The window of a compass, a glass disc 62.8 mm across, needs a seal that keeps out dust and blown grit from -20 to 50 °C and also holds the glass up against a retaining ring, so that it doesn't rattle. The room for it is a ring-shaped channel between the case's 63 mm bore and a 60.4 mm land, with the glass 1 mm above its floor; glass and metal scatter changes that height by up to 0.12 mm either way. A graduated ring turns just below and inside, and must not be touched; 2,000 seals are needed a year, laid in by hand.

The height varies by 0.24 mm in only 1 mm, so the seal has to be soft. Closed-cell EPDM sponge, 1.5 mm thick, is squeezed by a third at the nominal gap, and by 25 to 41% at its extremes. So it stays in contact over the whole range and pushes the glass up, with an estimated 20 N at the nominal gap.

The ring is 63.4 mm outside and 60.4 mm inside. The bore squeezes it by 0.2 mm all round, which closes the path along the wall, while the land keeps it away from the moving ring.

It is laser cut from flat sheet, so it needs no mould. The 1.5 mm web is too narrow for a steel-rule die. Both faces are plain, and it can be laid in either way up.

CAD program (CadQuery, mm):

```python
"""Gasket. It bears on the well's wall, holds the glass up against the snap ring and takes up the scatter of their sizes"""

import cadquery as cq

FOAM_T = 1.5
SEAT_BORE = 59.8
SEAT_LAND = 0.3
GASKET_D = 63.4
GASKET_BORE = SEAT_BORE + 2 * SEAT_LAND

result = (
    cq.Workplane("XY")
    .circle(GASKET_D / 2)
    .circle(GASKET_BORE / 2)
    .extrude(FOAM_T)
)
```
